- Purpose: stop tablet dust and chips from passing an anvil into the space where its load cell sits.
- The anvil is a steel block whose front part is 24 mm wide and 12 mm high, with that section for the first 4 mm behind its face.
- Fixed walls surround it on all four sides, 2.3 mm away.
- The anvil takes up to 400 N on its face and moves back by about 0.05 mm. The seal must hardly share that force, since the cell has to measure it.
- Air is dry and dusty, at room temperature.
- The anvil is removed together with its cell for service; the seal should come with it.
- 60 a year.

A stiff seal would carry part of the breaking force past the load cell. I therefore use soft closed-cell foam, which also lets no dust through.

It is a flat collar cut by laser from 4 mm sheet, so it needs no tooling. The opening is 24 x 12 mm to match the anvil, and it is glued there so that both come out together. The collar is 3.2 mm wide all round, making it 30.4 x 18.4 mm outside. In the 2.3 mm gap it is squeezed by 0.9 mm, or 28%, enough to stay closed if the gap varies a little.

When the anvil moves, the foam shears. With about 288 mm² around the anvil, an assumed shear modulus of 0.1 MPa and 0.05 mm of movement, it takes 0.1 x 288 x 0.05 / 2.3 = 0.6 N. That is 0.15% of 400 N, and calibration can include it.

CAD program (build123d, mm):

```python
"""Anvil seal."""

from build123d import *

ANVIL_Y = (-14, 10)
CELL_H = 12
SEAL_T = 4
SEAL_W = 3.2


def outline(points, radius=0, plane=Plane.XY):
    with BuildSketch(plane) as sketch:
        Polygon(*points, align=None)
        if radius:
            fillet(sketch.vertices(), radius)
    return sketch.sketch


def span(x0, x1, y0, y1, radius=0, plane=Plane.XY):
    return outline([(x0, y0), (x1, y0), (x1, y1), (x0, y1)], radius, plane)


with BuildPart() as seal:
    with BuildSketch():
        add(span(ANVIL_Y[0] - SEAL_W, ANVIL_Y[1] + SEAL_W, -SEAL_W, CELL_H + SEAL_W, 0.5))
        add(span(*ANVIL_Y, 0, CELL_H), mode=Mode.SUBTRACT)
    extrude(amount=SEAL_T)

result = seal.part
```
